- Purpose: the cross pin at the far end of a scissor jack. Two links from the nut pull it inward, and it pushes on the ears of the arms.
- Datum: pin axis and jack mid-plane.
- Links: on both sides, from 9.4 to 13.4 mm from the mid-plane. Their holes are 21.3 mm round with one flat, 7.65 mm from the axis on the side away from the nut.
- Ears: from 14.7 to 19 mm on both sides, with holes of 25.3 mm on one side and 19.3 mm on the other. They swing by 59 degrees.
- The spare end of a 12 mm screw passes through at the mid-plane, entering from the nut's side. It must always find its way.
- Pull: 8.95 kN a link.
- Fitted from one side with everything else in place.
- 300,000 a year.

Everything has to slide on from one end, so the pin steps down from its 28 mm head: 25 mm in the first ears, 21 mm through both links, 19 mm in the last ears. A header forms that in C45, with a flat along the shank. The cross hole is drilled afterwards.

The flat does two jobs. The links pull on it, and it stops the pin from turning, so the hole keeps facing the screw. The hole is 13 mm, countersunk to 19 mm on the side where the screw enters.

The links sit close to the ears, which keeps bending low: 8.95 kN x 5.45 mm = 49 Nm. On the 21 mm section with its hole, that is about 310 MPa. The edge of the hole may just reach yield, to be tested.

The pin stays unhardened for staking. One pair of lugs grips a link against the 25 mm shoulder, which keeps the hole in line with the nut. A second pair holds the tail outside the ears.

The part in CadQuery (millimetres):

```python
"""Link trunnion. One link is gripped between the barrel and a pair of lugs, which keeps the bore in line with the nut."""

import cadquery as cq

T = 2
SIDE_PLAY = 0.3  # between walls that turn on each other
LOWER_EAR = 19
UPPER_HALF = LOWER_EAR - T - SIDE_PLAY
EDGE_R = 0.5
PIN_D, PIN_HEAD_D, PIN_HEAD_H = 19, 28, 2
BARREL_D, LINK_PIN_D, PIN_FLAT = 25, 21, 7.5  # under the head, and in the links; from the axis to the flat
PASS_BORE = 13
PASS_MOUTH = 19
PIN_GRIP, PIN_END, PIN_CHAMFER = LOWER_EAR + SIDE_PLAY, 24, 2.5
STAKE_W, STAKE_H, STAKE_L = 5, 1.2, 2  # lugs staked up in pairs
LINK_T = 4
PEEN_T = 1
NUT_Y = UPPER_HALF - T - SIDE_PLAY - PEEN_T - LINK_T
LINK_STEP, EAR_STEP = (LINK_PIN_D / 2, -NUT_Y - LINK_T), (PIN_D / 2, UPPER_HALF - T - SIDE_PLAY)  # where the trunnions step down


def turned(*points):
    """Half section of a round piece: (r, z), or (r, z, radius) at a rounded corner."""
    corners = [p[:2] for p in points]
    section = cq.Sketch().polygon([*corners, corners[0]])
    for r, z, radius in (p for p in points if len(p) == 3):
        section = section.reset().vertices(cq.selectors.NearestToPointSelector((r, z, 0))).fillet(radius)
    return section.reset()


def revolved(section):
    return cq.Workplane("XZ").placeSketch(section).revolve(360, (0, 0), (0, 1))


def trunnion_section(*steps):
    """Head, barrel, the steps down (radius and z), and the tail."""
    r, top = PIN_D / 2, PIN_GRIP + PIN_HEAD_H
    shank = [(BARREL_D / 2, -PIN_GRIP, EDGE_R)]
    for radius, z in steps:
        shank += [(shank[-1][0], z, EDGE_R), (radius, z, 0.2)]
    return turned((0, -top), (PIN_HEAD_D / 2, -top, EDGE_R), (PIN_HEAD_D / 2, -PIN_GRIP), *shank, (r, PIN_END - PIN_CHAMFER), (r - PIN_CHAMFER, PIN_END), (0, PIN_END))


def headed_trunnion(*steps):
    flat = cq.Workplane(origin=(PIN_FLAT, 0, -PIN_GRIP)).box(BARREL_D, BARREL_D, 2 * PIN_END, centered=(False, True, False))
    return revolved(trunnion_section(*steps)).cut(flat)


def link_pin():
    """The barrel ends at the first link."""
    return (
        headed_trunnion(LINK_STEP, EAR_STEP)
        .copyWorkplane(cq.Workplane("ZY", origin=(-LINK_PIN_D / 2, 0, 0)))
        .cskHole(PASS_BORE, PASS_MOUTH, 90)
    )


def staked(blank, *places):
    """A pair of lugs at each place (radius and z), and behind them the dents that their metal comes from."""
    slope = [(-STAKE_H, STAKE_L), (STAKE_H, STAKE_L / 2)]
    dent, lug = [*slope, (STAKE_H, 3 * STAKE_L)], [*slope, (STAKE_H, 0), (-STAKE_H, 0)]

    def pairs(corners):
        profile = cq.Workplane("YZ")
        for r, z in places:
            for side in (1, -1):
                profile = profile.polyline([(side * (r + dr), z + dz) for dr, dz in corners]).close()
        return profile.extrude(STAKE_W / 2, both=True)

    return blank.cut(pairs(dent)).union(pairs(lug))


result = staked(link_pin(), (LINK_PIN_D / 2, -NUT_Y), (PIN_D / 2, PIN_GRIP))
```
